A column on a laboratory stand turns by hand, half a turn at a time, on a horizontal steel shaft. Design the bearing that goes into each end of its housing. The housing is a steel sleeve, 28 mm bore, 32.9 mm outside and 85 mm long, with 0.5 mm chamfers at the bore's ends. The shaft is 24.8 mm.

A steel disc turns against the front bearing and a 32 mm washer against the rear one; these two faces are 89.3 mm apart, and about 0.3 mm of end play should remain. The front bearing carries up to 1.45 kN, the rear one 1.05 kN. No grease, please: the stand works beside open product and is wiped with ethanol. Two per stand make 200 a year.

Without grease, a steel shaft wants a plastic bearing. Acetal slides well on steel and turns cleanly, and 200 a year don't pay for a mould. A length of 20 mm gives 1,450/(24.8 × 20) = 2.9 MPa, which is light for acetal at hand speed.

The outside is 28.1 mm, a 0.1 mm press in the sleeve, so the bush needs no other fixing. Pressing closes the bore by about as much. I therefore bore it to 25 mm, and about 0.1 mm of play is left on the shaft. Seat and bore are turned in one chucking to stay concentric, with a wall of 1.55 mm.

A 2 mm flange, 33 mm across, covers the end of the sleeve and takes the thrust. Two flanges and the sleeve add up to 89 mm, which leaves the 0.3 mm asked for. Chamfers of 0.5 mm lead the bush into the sleeve and the shaft into the front bush.

The part in OpenSCAD (millimetres):

```openscad
// Pivot bush.

$fn = 96;

SLEEVE_D = 33;
SLEEVE_BORE = 28;
JOURNAL_D = 25;
BUSH_L = 20;
BUSH_RIM_T = 2;
BUSH_PRESS = 0.1;
EDGE = 0.5;

rim_r = SLEEVE_D / 2;
bush_r = (SLEEVE_BORE + BUSH_PRESS) / 2;
bore_r = JOURNAL_D / 2;

// Half section, with the bore chamfered at the rim and the outside at the top
rotate_extrude()
    polygon([
        [bore_r + EDGE, -BUSH_RIM_T],
        [rim_r, -BUSH_RIM_T],
        [rim_r, 0],
        [bush_r, 0],
        [bush_r, BUSH_L - EDGE],
        [bush_r - EDGE, BUSH_L],
        [bore_r, BUSH_L],
        [bore_r, -BUSH_RIM_T + EDGE]
    ]);
```
